An overhead refuse crane runs on two welded I-beams carried by columns. This part is the beam's upper flange for one bay.

- Columns stand every 5000 mm; the beam runs on over all of them.
- Below: a web 12.7 mm thick and 305 mm high, centred under the rail. The lower flange will take the section chosen here.
- Above: a rail 50.8 mm wide and 38.1 mm high, on the same centre line.
- Outside: the column's face is 300 mm from the rail's centre. The column ends under the beam, but posts and a stay on the flange's edge, 57 mm deep together, must keep inside the line of that face.
- Load: wheels of 80 kN, with a tenth of that sideways. One crane's wheels are 4 m apart, but a second crane's can come within 1.1 m of them.
- The beam may sag by 1/1000 of a bay.
- Damp, dusty hall.
- 264 a year.

Two cranes side by side are the worst case, with two wheels 1.1 m apart in one bay. Taken alone, that bay sees 80 × 4.45² / 10 = 158 kN m. A plain flat of 305 × 19 mm, top and bottom, gives the beam a section modulus of 1.95 × 10⁶ mm³ and a stress of 81 MPa. A bay alone would sag by 5.5 mm; running on over the columns about halves that, against 5 allowed.

The sideways pushes of 8 kN bend this flange alone: 15.8 kN m on 2.95 × 10⁵ mm³, or 54 MPa. At the flange's edge this adds to the 81 MPa and makes 135 MPa, which is well inside S355. Half the width is 152 mm, which leaves 90 mm to the line of the column's face beyond the posts and stay.

The flat is stock, sawn to length. At 5000 mm long, its butt welds come over the columns and not in mid-bay. There the beam, as it runs on, puts this flange in tension, and 19 mm can't be welded right through from square ends. So each end is bevelled by 30° from square, from the top face down to a land of 2 mm, which takes the top edge back by 9.8 mm. Two ends make a V of 60°, which is filled from above. The root is then gouged and sealed from below, before the web is there to cover its middle, so that the weld goes right through. It must be ground flush below before the web goes on, and on top before the rail goes on. It has no holes: web, rail and posts are all welded to it.

The model, in OpenSCAD:

```openscad
// Runway flange. z runs along the beam from one end, y points up, and the origin is the middle of the end's section.

$fn = 96;

INCH = 25.4;
T19 = 19.05;
BAY = 5000;
RUNWAY_FLANGE = [12 * INCH, T19];
// degrees from square, and the height left square at the foot
BEVEL = 30;
LAND = 2;

// The side of a plate, with each end cut back from the top face down to its land, for a butt weld that goes right through.
module bevelled_side(h, length) {
    top = h / 2;
    land = LAND - h / 2;
    setback = (top - land) * tan(BEVEL);
    polygon([
        [-h / 2, 0],
        [land, 0],
        [top, setback],
        [top, length - setback],
        [land, length],
        [-h / 2, length]
    ]);
}

section = RUNWAY_FLANGE;
length = BAY;

rotate([90, 0, 90])
    linear_extrude(height = section[0], center = true)
        bevelled_side(section[1], length);
```
